A toy aircraft's headlamp needs a clear front window. It protects a white 5 mm LED in a reflector bowl and is glued in place.

Measured from the reflector's ledge, forward positive:

- The recess is Ø10.2 and 1.2 deep, with a 0.3 mm chamfer at its mouth.
- The ledge runs inward to Ø8.8, where the bowl begins.
- The LED's tip stands 0.3 mm behind the ledge, on the axis.
- Nothing limits the window in front.
- The light should leave forward without a visible moulding scar over the bowl.
- It sees handling, dust and light knocks, but no steady load.
- Two go into each aircraft, 400,000 a year.

With the LED only 0.3 mm behind the ledge, the back of the window must be flat. All the curvature goes to the front. It rises from a 1.1 mm rim to 1.7 mm in the middle, a radius of about 21.6 mm, which bends the light only slightly.

Clear PC, injection moulded in a polished cavity, takes knocks and needs no later finishing. The Ø10.12 rim leaves 0.04 mm all round for glue. It ends 0.1 mm below the recess's mouth, and a small bevel at its back edge clears the recess's corner.

The gate needs a place that doesn't show. I cut one flat on the rim, 4.6 mm from the axis. The bowl's edge is at 4.4 mm, so the flat still covers the ledge by 0.2 mm, and the gate's stub stays inside the recess.

The model, in CadQuery:

```python
"""Lamp lens."""

import math
import cadquery as cq

GLUE_GAP = 0.04
LENS_FLAT = 0.5                 # the gate's flat lies so far inside the recess's radius, LENS_R
LENS_R = 5.1

rim = LENS_R - GLUE_GAP
dome_r = (rim**2 + 0.6**2) / (2 * 0.6)      # the dome rises 0.6 from the rim to the axis
dome_mid = (rim / 2, 1.7 - dome_r + math.sqrt(dome_r**2 - (rim / 2) ** 2))

lens = (
    cq.Workplane("XZ")
    .polyline([(0, 1.7), (0, 0), (LENS_R - 0.2, 0), (rim, 0.2), (rim, 1.1)])
    .threePointArc(dome_mid, (0, 1.7))
    .close()
    .revolve(360, (0, 0, 0), (0, 1, 0))
)

gate_flat = (
    cq.Workplane("XY", origin=(LENS_R - LENS_FLAT, 0, -1))
    .box(4, 8, 4, centered=(False, True, False))
)

result = lens.cut(gate_flat)
```
